This 50-tooth pulley for a 15 mm wide 5GT belt turns round a fixed motor and passes up to 12.5 N m from a strain wave reducer's circular spline to a brake. From its near face: a separate belt flange, 1.5 mm thick, sits at 0; a bearing of 68 mm outside diameter lies from 1 to 8 mm; the fixed motor sleeve, 55 mm across, ends at 9.5 mm and its 46.8 mm windings at 13.5 mm; a 0.5 mm shield starts at 15 mm; and the spline, 60 mm across with eight M3 clearance holes on a 54 mm circle, starts at 15.5 mm, while the far belt flange turns from 17.7 mm. The drive runs 30 K warm, and two pulleys are needed a year.

The belt fixes the outside: 50 x 5 / π less twice 0.57 mm gives 78.4 mm over the teeth. I turn the blank from 7075 and then mill the grooves, which leave 3.2 mm of metal over the bearing.

Aluminium grows away from the steel ring by 68 x 30 x 11e-6 = 0.022 mm when warm. The bearing seat is therefore 0.04 mm tight, and retaining compound backs it up.

A 5 mm web carries the eight M3 threads. It starts 0.5 mm beyond the motor sleeve, and its 48.8 mm bore clears the windings by 1 mm all round. The recess beyond it is 60 mm wide and 2.5 mm deep: it takes the shield and still centres the spline over 2 mm. At the near end the rim steps down to 73 mm, below the groove roots, so the glued belt flange sits on an unbroken ring.

The part in CadQuery (millimetres):

```python
"""Ring pulley, turned about Y. Its near face, the brief's 0, lies at y = -28, and the far side is toward +Y. u is X and w is Z."""

from math import cos, dist, hypot, radians, sin, tau
import cadquery as cq

GT5_PITCH, GT5_LAND, GT5_DEEP, GT5_ROOT_R, GT5_TIP_R = 5, 0.57, 2.05, 1.55, 0.5
GROOVE_FLARE = 6
RING_TEETH = 50
STATOR_Y = -26.5
STACK_L = 8
WINDING_ROOM_R = 24.4  # the end windings keep 1 from aluminium and 2 from steel
RING_NEAR, RING_FAR, RING_BEARING_Y = -28, -10.5, -27
RING_FLANGE_SEAT = 73
RING_FLANGE_T = 1.5
SPLINE_D = 60
SPLINE_NEAR = -12.5
SPLINE_PCD = 54
SPLINE_SCREWS = 8
SPLINE_SCREW_D = 3
SHIELD_T = 0.5
RING_GRIP = 0.04


def polar(r, angle):
    return r * cos(radians(angle)), r * sin(radians(angle))


def off_ray(angle, along, aside):
    """A point so far along a ray from the origin, and so far to its left."""
    return tuple(a + b for a, b in zip(polar(along, angle), polar(aside, angle + 90)))


def side(y):
    """The side view's workplane at y: its x is u, its y is w."""
    return cq.Workplane("XZ", origin=(0, y, 0))


def broken(corners):
    """The points of an outline. A corner with a third number is chamfered by that much."""
    points = []
    for before, corner, after in zip(corners[-1:] + corners, corners, corners[1:] + corners[:1]):
        if len(corner) == 2:
            points.append(corner)
        else:
            for other in (before, after):
                part = corner[2] / dist(corner[:2], other[:2])
                points.append(tuple(a + (b - a) * part for a, b in zip(corner[:2], other[:2])))
    return points


def pitch_r(teeth):
    return teeth * GT5_PITCH / tau


def pulley_teeth(teeth, near, far):
    """The toothed body of a pulley from near to far, with a groove on the +u side."""
    tip, r = pitch_r(teeth) - GT5_LAND, GT5_ROOT_R
    left, right = ([off_ray(way * GROOVE_FLARE, along, way * r) for along in (0, r)] for way in (1, -1))
    groove = (
        cq.Workplane()
        .moveTo(*left[0])
        .threePointArc((-r, 0), right[0])
        .lineTo(*right[1])
        .lineTo(*left[1])
        .close()
        .val()
    )
    grooves = (
        side(near)
        .polarArray(tip - GT5_DEEP + r, 0, 360, teeth)
        .eachpoint(lambda loc: groove.moved(loc), True)
        .extrude(near - far)
    )
    return (
        side(near)
        .circle(tip)
        .extrude(near - far)
        .cut(grooves)
        .edges("|Y")
        .filter(lambda e: hypot(e.Center().x, e.Center().z) > tip - 0.01)
        .fillet(GT5_TIP_R)
    )


STATOR_END = STATOR_Y + STACK_L
SHIELD_Y = SPLINE_NEAR - SHIELD_T
RING_TIP, RING_WEB, RING_FLANGE_Y = pitch_r(RING_TEETH) - GT5_LAND, STATOR_END + 0.5, RING_NEAR + RING_FLANGE_T
RING_PULLEY = [((68 - RING_GRIP) / 2, RING_NEAR, 0.4), (RING_FLANGE_SEAT / 2, RING_NEAR, 0.3), (RING_FLANGE_SEAT / 2, RING_FLANGE_Y), (RING_TIP, RING_FLANGE_Y), (RING_TIP, RING_FAR),
               (SPLINE_D / 2, RING_FAR, 0.3), (SPLINE_D / 2, SHIELD_Y), (WINDING_ROOM_R, SHIELD_Y), (WINDING_ROOM_R, RING_WEB), (32.7, RING_WEB), (32.7, RING_BEARING_Y + 7),
               ((68 - RING_GRIP) / 2, RING_BEARING_Y + 7)]

result = (
    cq.Workplane("XY")
    .polyline(broken(RING_PULLEY))
    .close()
    .revolve(360, (0, 0, 0), (0, 1, 0))
    .intersect(pulley_teeth(RING_TEETH, RING_NEAR, RING_FAR))
    .copyWorkplane(side(SHIELD_Y))
    .polarArray(SPLINE_PCD / 2, 0, 360, SPLINE_SCREWS)
    .circle(SPLINE_SCREW_D / 2)
    .cutBlind(SHIELD_Y - RING_WEB)
)
```
